- Joins a body's end plate to its side wall, inside the corner.
- Datum: the axis of the wall's 6-32 screw, 9.525 mm from the end plate's inner face.
- The plate's 6-32 screw enters at right angles to that, 6.92 mm to one side of the datum and 4.3 mm off the lined wall.
- Screws reach 5.3 to 6.9 mm in from the wall and 5.6 mm in from the plate.
- Room: 9.4 mm off the wall, up to a switch; 12.37 mm from the plate, up to a circuit board; 9.97 mm from the datum on the plate screw's side and 3.4 mm on the other, up to other blocks.
- Load: the robot's weight, 16 N, when it lands on its end.
- Four a year, used in dry rooms.

Two screws at right angles need a solid block with two threads. It is milled from 6061-T6, which holds a 6-32 thread. The wall hole is made with the outline; the plate's hole is drilled and tapped in a jig.

The block is 8.6 mm off the wall, 12.3 mm deep from the plate and 12.5 mm across. Each size stops just short of a neighbour, by only 0.07 mm at the circuit board, so that board must be free to shift until the block is tight. The plate's thread runs through the centre of the 8.6 mm width.

The two threads pass side by side with 3.4 mm of metal between them, so neither screw can foul the other. Both go right through, which avoids blind tapping. Corners have a 0.5 mm radius.

CAD program (build123d, mm):

```python
"""End block. Takes a wall screw along z and an end plate's screw along x. Its depth, along x, is limited by the circuit board."""

from math import cos, radians
from build123d import *

PITCH = 19.05  # from one large hole to the next
HUB_R = 19.56 / 2  # eight screw holes round each large hole
DIAGONAL = HUB_R * cos(radians(45))
UNC = 3.5
BLOCK_R = 0.5
END_BLOCK_WIDTH, END_BLOCK_HEIGHT, END_BLOCK_MARGIN = 8.6, 12.3, 2.8
END_SCREW = PITCH / 2  # from either end of the channel


def end_block_outline():
    with BuildSketch() as outline:
        with Locations((END_BLOCK_HEIGHT / 2 - END_SCREW, DIAGONAL / 2)):
            RectangleRounded(END_BLOCK_HEIGHT, DIAGONAL + 2 * END_BLOCK_MARGIN, BLOCK_R)
    return outline.sketch


with BuildPart() as block:
    with BuildSketch():
        add(end_block_outline())
        Circle(UNC / 2, mode=Mode.SUBTRACT)
    extrude(amount=END_BLOCK_WIDTH)
    with Locations((END_BLOCK_HEIGHT / 2 - END_SCREW, DIAGONAL, END_BLOCK_WIDTH / 2)):
        Cylinder(UNC / 2, END_BLOCK_HEIGHT, rotation=(0, 90, 0), mode=Mode.SUBTRACT)

result = block.part
```
